- Houses the worm drive of a car window lifter and carries its motor; 50,000 a year.
- Datum: pinion axis; z = 0 on the mounting plate; y along the worm to the motor.
- Plate: 1.5 mm, 30.2 mm hole on the axis, 5.3 mm screw holes at (-3, ±34.5) and (51, 15).
- Pinion: 12 mm shaft in a 12 x 14 x 15 bush, O-ring 12 x 1.5 above; 1,064 N sideways at z = -4.8, teeth from z = -2.6 down.
- Worm wheel: 53 mm across, z = 5 to 16, bore 19.0 to 19.2 mm, turning on the case.
- Worm: axis x = 30.3, z = 10.5; bush 4 x 8 x 6 from y = -19; 350 N end thrust on an adjustable M5 screw in a 6 mm insert.
- Motor: flange at y = 49, pilot 36.2 x 19.2 x 3, screws 23.5 mm each side.
- Cover: 62 mm inside, seated at z = 23, skirt crimped at three places; cover and motor flange lie in sealant.
- Rain outside, grease inside, up to 80 °C.

So many seats in one body call for a moulding. PBT-GF30 stays stiff in the heat and stands grease. The mould parts at the worm's axis, and one side core from the motor's end forms the socket, worm tube and insert hole. Walls are about 2.5 mm.

At the parting, the motor's lug at x = 6.8 would stand only 0.3 mm from the foot at (-3, 34.5), and steel that thin between them would soon break. So plastic fills that gap over the lug's 8 mm height, from y = 34 to 39, where it has widened to 2.6 mm.

A 19 mm post holds the pinion's bush, with the wheel turning outside it. The post reaches 2.5 mm below the plate's upper face, which leaves only 2.3 mm from bush to the middle of the mesh. A 30 mm spigot passes the side load to the plate, at 1,064 / (30 x 1.5) = 24 MPa, so the screws needn't.

Both bushes press in by 0.02 mm, closer than a moulded bore holds, so their seats are reamed. The worm bush's seat ends 68 mm in from the motor's face.

The insert's hole is straight and deeper than the insert, with room for melted plastic. The O-ring sits in a 14.6 mm counterbore, squeezed 12%. Three shallow flutes outside take the cover's crimps.

The model, in CadQuery:

```python
"""Gear case."""

import math
import cadquery as cq

END_PLAY = 0.1
SHAFT_D = 12
PLATE_T = 1.5
WORM_MODULE = 0.8
WHEEL_TEETH = 64
WORM_D = 9.2
LEAD_ANGLE = math.degrees(math.asin(WORM_MODULE / WORM_D))
WHEEL_MODULE = WORM_MODULE / math.cos(math.radians(LEAD_ANGLE))
WHEEL_R = WHEEL_MODULE * WHEEL_TEETH / 2
WORM_X, WORM_Z = WHEEL_R + WORM_D / 2, 10.5
CASE_R, CASE_H, WALL, DRAFT, MOTOR_Y, NOSE_Y, NOSE_R, TUBE_R = 31, 23, 2.5, 1, 49, -27, 6.5, 8.4
RIM_W, RIM_H = 3, 1  # round the socket's mouth
SOCKET = [(MOTOR_Y, 20.5, 0, 13.5), (36, 20.5, 0, 13.5), (26, 13.5, 6.5, 12.5), (21.5, 7, 0, 7)]  # y, half width, shift outward, height above the worm
FEET, FOOT_D, FOOT_H, FOOT_HOLE = [(-3, -34.5), (-3, 34.5), (51, 15)], 11, 15, 4.25
POST_D, POST_H, POST_BELOW, SPIGOT_D, SEAL_D, SEAL_H = 19, 16.1, 2.5, 30, 14.6, 2.1  # the O-ring is squeezed 12%
SLEEVE_D, SLEEVE_L, BUSH_FIT = 14, 15, 0.02  # the pinion's wrapped bush; both bushes' interference in the case
MOTOR_SCREWS = 23.5
LUG_D = 8
LUG_L = 15
LUG_HOLE = 2.8
BRIDGE_W = 5  # along y, between a motor lug and the foot beside it
BUSH_D = 8
BUSH_L = 6
BUSH_Y = -19
INSERT_D = 6
WHEEL_Z = 5
COVER_SKIRT = 3.5
COVER_EDGE = 1.2
TABS, TAB_AT, TAB_ARC, TAB_ROOT, TAB_ANGLE, FLUTE = 3, 70, 10, 2, 40, 0.9  # the cover's skirt is crimped into flutes of the case


def rounded(*corners):
    """A face through the corners (x, y, radius), taken anticlockwise."""
    face = cq.Sketch().polygon([corner[:2] for corner in (*corners, corners[0])])
    for x, y, radius in corners:
        if radius:
            face = face.vertices(cq.selectors.NearestToPointSelector((x, y, 0))).fillet(radius).reset()
    return face


WORM_AXIS = cq.Plane(origin=(WORM_X, 0, WORM_Z), xDir=(-1, 0, 0), normal=(0, 1, 0))


def socket_outline(half, shift, top, wall=0):
    """Across the motor's socket; its sides lean in from the parting."""
    bottom, lean = min(WORM_Z, top), 0.4
    corners = [(half, 0, 0), (half - lean, top, 1), (lean - half, top, 1), (-half, 0, 0), (lean - half, -bottom, 1), (half - lean, -bottom, 1)]
    return rounded(*[(x - math.copysign(wall, x) - shift, z - math.copysign(wall, z) * corner, corner * (5.5 - wall)) for x, z, corner in corners])


def socket_section(y, *sizes):
    return socket_outline(*sizes).moved(cq.Location((0, 0, y)))


def about_z(*corners):
    return cq.Workplane("XZ").placeSketch(rounded(*corners)).revolve(360, (0, 0, 0), (0, 1, 0))


def about_worm(*corners):
    profile = rounded((0, corners[0][1], 0), *corners, (0, corners[-1][1], 0))
    return cq.Workplane("XY", origin=(WORM_X, 0, WORM_Z)).placeSketch(profile).revolve(360, (0, 0, 0), (0, 1, 0))


def level(z):
    return cq.Workplane("XY", origin=(0, 0, z))


# The gear case before it is cored
outer_x, outer_y = FEET[-1]
post_below = cq.Solid.makeCone(POST_D / 2 - 0.05, POST_D / 2, POST_BELOW, cq.Vector(0, 0, -POST_BELOW))
motor_face = cq.Workplane(WORM_AXIS).workplane(offset=MOTOR_Y)

case = (
    about_z((0, 0, 0), (CASE_R - 0.1, 0, 2), (CASE_R + 0.1, WORM_Z, 0), (CASE_R, CASE_H - COVER_SKIRT, 0), (CASE_R, CASE_H, COVER_EDGE), (0, CASE_H, 0))
    .union(level(-PLATE_T).circle(SPIGOT_D / 2).extrude(PLATE_T))  # takes the pinion's side load into the base plate
    .union(post_below)  # brings the pinion's bush close to the mesh
    .union(about_worm((NOSE_R, NOSE_Y, 1.5), (NOSE_R, BUSH_Y + BUSH_L / 2, 0), (TUBE_R, BUSH_Y + BUSH_L, 0), (TUBE_R + 0.3, SOCKET[1][0] - 4, 0)))
    .union(cq.Workplane(WORM_AXIS).placeSketch(*[socket_section(*row) for row in SOCKET]).loft(ruled=True))
    .union(motor_face.placeSketch(socket_outline(SOCKET[0][1] + RIM_H, 0, SOCKET[0][3] + RIM_H)).extrude(-RIM_W))
    .union(motor_face.rarray(2 * MOTOR_SCREWS - LUG_D / 2, 1, 2, 1).slot2D(LUG_D / 2 + LUG_D, LUG_D).extrude(-LUG_L))  # lugs for the motor's screws
)

feet = (
    cq.Sketch()
    .push(FEET)
    .circle(FOOT_D / 2)
    .reset()
    .push([((WORM_X + outer_x) / 2, outer_y)])
    .rect(outer_x - WORM_X, WALL)  # rib to the worm's tube
    .reset()
    .clean()
)
case = case.union(level(WORM_Z).placeSketch(feet).extrude(FOOT_H - WORM_Z, taper=DRAFT))

# below the parting the feet narrow downward
narrowing = WORM_Z * math.tan(math.radians(DRAFT))
for x, y in FEET[:-1]:
    case = case.union(cq.Workplane(obj=cq.Solid.makeCone(FOOT_D / 2 - narrowing, FOOT_D / 2, WORM_Z, cq.Vector(x, y, 0))))
ribbed = max(feet, key=lambda foot: foot.Center().x).outerWire()
ribbed_end = ribbed.offset2D(-narrowing, "intersection")[0]
case = case.union(cq.Workplane(obj=cq.Solid.makeLoft([ribbed.moved(cq.Location((0, 0, WORM_Z))), ribbed_end])))

# a straight band round the feet, as thick as the web
case = case.union(level(WORM_Z - WALL / 2).placeSketch(feet).extrude(WALL))
case = case.union(
    level(WORM_Z - WALL / 2)
    .polyline([(WORM_X, -outer_y), (outer_x, outer_y - 3), (outer_x - 3, SOCKET[2][0] + 2), (WORM_X, SOCKET[2][0])])
    .close()
    .extrude(WALL)  # web
)

# a bridge from the motor's lug to the foot beside it, where the mould's steel would be too thin
foot_x = FEET[1][0]
case = case.union(
    cq.Solid.makeBox(WORM_X - MOTOR_SCREWS - foot_x, BRIDGE_W, LUG_D, cq.Vector(foot_x, MOTOR_Y - LUG_L, WORM_Z - LUG_D / 2))
)

# What is cored from above
post, rim, seat = POST_D / 2, CASE_R - WALL, WHEEL_Z - END_PLAY
case = case.cut(
    about_z((0, CASE_H, 0), (0, POST_H - SEAL_H, 0), (SEAL_D / 2, POST_H - SEAL_H, 0), (SEAL_D / 2, POST_H - 0.5, 0), (SEAL_D / 2 + 0.3, POST_H, 0),
            (post - 0.1, POST_H, 0), (post, seat, 0), (post + 1.5, seat, 0), (post + 1.5, WALL, 0.6), (rim - 0.3, WALL, 1), (rim, CASE_H, 0))
)

# from below
sleeve_top = SLEEVE_L - POST_BELOW
case = (
    case.cut(level(-PLATE_T).circle(SPIGOT_D / 2 - WALL).extrude(PLATE_T).cut(post_below))
    .cut(level(-POST_BELOW).circle((SLEEVE_D - BUSH_FIT) / 2).extrude(SLEEVE_L))
    .cut(cq.Solid.makeCone(SLEEVE_D / 2 - 0.1, SHAFT_D / 2, 0.5, cq.Vector(0, 0, sleeve_top)))  # the drill's point
    .cut(level(0).circle(SHAFT_D / 2 + 0.2).extrude(POST_H - SEAL_H))
)
for x, y in FEET:
    case = case.cut(cq.Solid.makeCone(FOOT_HOLE / 2 + 0.06, FOOT_HOLE / 2 - 0.06, FOOT_H, cq.Vector(x, y, 0)))

# and from the motor's side
seat, bore = (BUSH_D - BUSH_FIT) / 2, TUBE_R - WALL
bush_seat = [(INSERT_D / 2, BUSH_Y - 0.5, 0), (seat - 0.1, BUSH_Y, 0), (seat, BUSH_Y, 0), (seat, BUSH_Y + BUSH_L, 0)]  # reamed, with the drill's point behind it
room = [socket_section(y + back, *sizes, WALL + draft) for (y, *sizes), back, draft in zip(SOCKET, (0, 1, 1.5, 3), (-0.15, 0, 0.15, 0.15))]
case = case.cut(
    about_worm((INSERT_D / 2, NOSE_Y, 0), *bush_seat, (bore, BUSH_Y + BUSH_L + 2, 0), (bore + 0.45, SOCKET[1][0] + 2, 0))
).cut(cq.Workplane(WORM_AXIS).placeSketch(*room).loft(ruled=True))
for x in (WORM_X - MOTOR_SCREWS, WORM_X + MOTOR_SCREWS):
    case = case.cut(
        cq.Solid.makeCone(LUG_HOLE / 2 + 0.05, LUG_HOLE / 2 - 0.05, LUG_L - 2.5, cq.Vector(x, MOTOR_Y, WORM_Z), cq.Vector(0, -1, 0))
    )

# Flutes at each of the cover's tabs
roof, out = CASE_H - TAB_ROOT - 0.12, 1 / math.tan(math.radians(TAB_ANGLE))
arc = TAB_ARC + 2
flute = (
    cq.Workplane("XZ")
    .polyline([(CASE_R - FLUTE - 0.2, 0), (CASE_R + 1, 0), (CASE_R + 1, roof), (CASE_R, roof), (CASE_R - FLUTE, roof - FLUTE * out)])
    .close()
    .revolve(arc, (0, 0, 0), (0, 1, 0))
)
for n in range(TABS):
    case = case.cut(flute.rotate((0, 0, 0), (0, 0, 1), TAB_AT + 360 * n / TABS - arc / 2))

result = case
```
